Fixed to the shaft of a small brushed motor, this pinion starts a model servo's gear train. Heights are from the motor's front face. The shaft is 1.0 mm across and ends at 4.3, with a straight knurl 1.07 mm across its crests from 2.6 to 4.2; the motor's 5 mm front boss ends at 1.4. A 51-tooth acetal wheel, module 0.3, 20 deg, profile shift -0.45, its teeth thinned by 0.05 mm for backlash, runs at 9.0 mm centres between 2.95 and 3.85. The pinion turns inside a fixed 4.1 mm bore with its roof at 4.5. It runs at up to 14,800 rpm and passes 4.3 mN m at stall, reversing constantly. 100,000 are needed each year.

With a 51-tooth wheel at 9.0 mm centres, the pinion has 9 teeth. So few teeth at 20 deg would be badly undercut, so they get a profile shift of +0.45, which makes the pinion 3.57 mm across and leaves the roots thick.

It must hold on a 1 mm shaft through constant reversals. Brass keeps its grip on the knurl, where a plastic bore would relax. The bore is 1.0 mm, so the crests bite 0.035 mm a side, and a 0.6 mm rim remains under the teeth to take the press. A 0.1 mm chamfer at the mouth starts it straight.

At 1.6 mm long it uses the whole knurl and overlaps the 0.9 mm wheel at both ends, so its height on the shaft isn't critical. Free-cutting brass is turned and drilled from rod, then hobbed.

CAD program (build123d, mm):

```python
"""Motor pinion. z = 0 is its lower end, where the bore has its chamfer, 2.6 above the motor's front face."""

from math import acos, cos, hypot, pi, radians, sin, sqrt, tan
from build123d import *

DRAFT = 0.5  # degrees; peg's default, which this part doesn't use
LEAD_IN = 0.3
MESHES = (
    (0.3, 20, 9, 51, 0.45, 0.05, 0.9),
    (0.3, 25, 11, 49, 0.25, 0.04, 1.9),
    (0.5, 25, 9, 27, 0.2, 0.05, 3.6),
    (0.65, 25, 9, 25, 0.2, 0.07, 5.6),
)
MOTOR_SHAFT_D = 1
PINION_L = 1.6
PINION_BORE = MOTOR_SHAFT_D
PINION_LEAD_IN = 0.1


def level(z):
    return Plane.XY.offset(z)


def peg(places, d, start, end, draft=DRAFT, mode=Mode.ADD):
    """Round bosses or holes, d across at the height start, narrowing toward the height end."""
    with Locations(*[Plane((x, y, start), z_dir=(0, 0, end - start)) for x, y in places]):
        length, low = abs(end - start), (Align.CENTER, Align.CENTER, Align.MIN)
        if draft:
            Cone(d / 2, d / 2 - length * tan(radians(draft)), length, align=low, mode=mode)
        else:
            Cylinder(d / 2, length, align=low, mode=mode)


def socket(places, d, start, end, draft=0, lead=LEAD_IN):
    """Holes with a lead-in chamfer at their mouth."""
    peg(places, d, start, end, draft, Mode.SUBTRACT)
    peg(places, d + 2 * lead, start, start + (1.5 if end > start else -1.5) * lead, 45, Mode.SUBTRACT)


def tip_radius(module, teeth, shift):
    return module * (teeth / 2 + 1 + shift)


def tooth_outline(z, module, pressure_angle, teeth, shift, thinning, phase):
    """Involute teeth; one arc, tangent to both flanks, forms each root. At phase 0 a tooth points to +y, at 0.5 a gap."""
    pressure = radians(pressure_angle)
    base, tip = module * teeth / 2 * cos(pressure), tip_radius(module, teeth, shift)
    root = tip - 2.25 * module

    def involute(angle):
        return tan(angle) - angle

    def half_angle(r):
        at_pitch = (pi / 2 + 2 * shift * tan(pressure) - thinning / module) / teeth
        return at_pitch + involute(pressure) - involute(acos(min(base / r, 1)))

    def polar(r, angle):
        return r * cos(angle), r * sin(angle)

    def root_arc(centre):
        """Radius of the circle in a gap that touches both flanks, and the radius on the gear at which it does."""
        gap = pi / teeth - half_angle(centre)
        roll = sqrt(max(centre**2 - base**2, 0)) - base * gap
        if roll > 0:
            return base * gap, hypot(base, roll)
        gap = pi / teeth - half_angle(base)
        return centre * sin(gap), centre * cos(gap)

    arc_r = 0
    for _ in range(30):
        arc_r, foot = root_arc(root + arc_r)
    start = max(base, foot)
    radii = [start + (tip - start) * (k / 4) ** 1.5 for k in range(5)]
    pitch = 2 * pi / teeth
    with BuildSketch(level(z)) as outline:
        with BuildLine():
            for n in range(teeth):
                middle = pi / 2 + (n + phase) * pitch
                for side in (-1, 1):
                    flank = [polar(r, middle + side * half_angle(r)) for r in radii]
                    Spline(flank)
                    if foot < start:
                        Line(polar(foot, middle + side * half_angle(foot)), flank[0])
                ThreePointArc([polar(tip, middle + side * half_angle(tip)) for side in (-1, 0, 1)])
                ThreePointArc(polar(foot, middle + half_angle(foot)), polar(root, middle + pitch / 2), polar(foot, middle + pitch - half_angle(foot)))
        make_face()
    return outline.sketch


def pinion_outline(z, mesh, phase=0.0):
    module, pressure_angle, teeth, _, shift, *_ = MESHES[mesh]
    return tooth_outline(z, module, pressure_angle, teeth, shift, 0, phase)


with BuildPart() as pinion:
    extrude(pinion_outline(0, 0), PINION_L)
    socket([(0, 0)], PINION_BORE, 0, PINION_L, lead=PINION_LEAD_IN)

result = pinion.part
```
